Two arms, one on each side of the hand, carry a crossbar that bends a patient's fingers about the knuckles. Design one arm that serves on both sides; that makes 40 a year.

Measure from the knuckle axis. Each arm is riveted to a bent cheek by two 3.2 mm rivets, both 14 mm below the axis, one 10 mm toward the fingertips and one 6 mm toward the wrist. The cheek lies against the arm's outside on the thumb's side of the hand, and against its inside on the other. The crossbar's M4 rod passes through 102 mm toward the fingertips, also 14 mm below. Round the rod, an 8 mm spacer is clamped against the arm's inside, and a 9 mm washer with a locknut against its outside.

If the servo stalls, the bar pulls square to the arm with 17 N, and one arm may have to carry all of it. The arms should also resist being pushed sideways by the hand. Keep them light, as the servo lifts them.

Stock angle of 12 x 8 x 1.5 mm in 6063-T6 does this with a saw and a drill: 120 mm long, with three holes.

The worst section is at the rivet nearer the bar, 92 mm from the load: 17 × 92 = 1,560 N mm. With the hole taken out, the section modulus is about 40 mm³, which alone would give 39 MPa. But an angle loaded along its web also bends sideways, and where nothing holds it back, that brings the web's upper edge to some 49 MPa, still far below yield. A flat 12 x 1.5 mm strip would carry that too, but the flange makes the arm nearly thirty times stiffer sideways, where the hand pushes it.

All three holes lie on one line in the web, 7 mm above its lower edge. The flange is 1.5 mm thick, so the 8 mm spacer clears it by 1.5 mm and the 9 mm washer by 1 mm. Either can therefore sit on the flange's side, and the same piece fits left and right: its flange points inward on the thumb's side and outward on the other, so both cheeks lie on the web's plain face. The ends run 7 mm past the rod and 5 mm past the last rivet.

CAD program (FreeCAD, mm):

```python
"""Swing arm. y = 0 on the face of its web that the flange stands on."""

import FreeCAD as App
import Part
from FreeCAD import Vector

RIVET_HOLE = 3.3
M4_HOLE = 4.2
BAR_X, BAR_Z = -102, -14
ARM_H, ARM_W, ARM_T = 12, 8, 1.5
ARM_TOP = BAR_Z + 5
ARM_BOTTOM, ARM_TOE = ARM_TOP - ARM_H, ARM_T - ARM_W
ARM_SECTION = [(ARM_T, ARM_BOTTOM), (ARM_T, ARM_TOP), (0, ARM_TOP), (0, ARM_BOTTOM + ARM_T), (ARM_TOE, ARM_BOTTOM + ARM_T), (ARM_TOE, ARM_BOTTOM)]
ARM_X = (BAR_X - 7, 11)
ARM_RIVETS_X = (-10, 6)


def hole(x, diameter):
    """A cutter along y through the web."""
    return Part.makeCylinder(diameter / 2, ARM_T + 2, Vector(x, -1, BAR_Z), Vector(0, 1, 0))


points = [Vector(ARM_X[0], y, z) for y, z in ARM_SECTION]
section = Part.Face(Part.makePolygon(points + points[:1]))
arm = section.extrude(Vector(ARM_X[1] - ARM_X[0], 0, 0))
arm = arm.cut([hole(x, RIVET_HOLE) for x in ARM_RIVETS_X] + [hole(BAR_X, M4_HOLE)])

result = arm
Part.show(result)
```
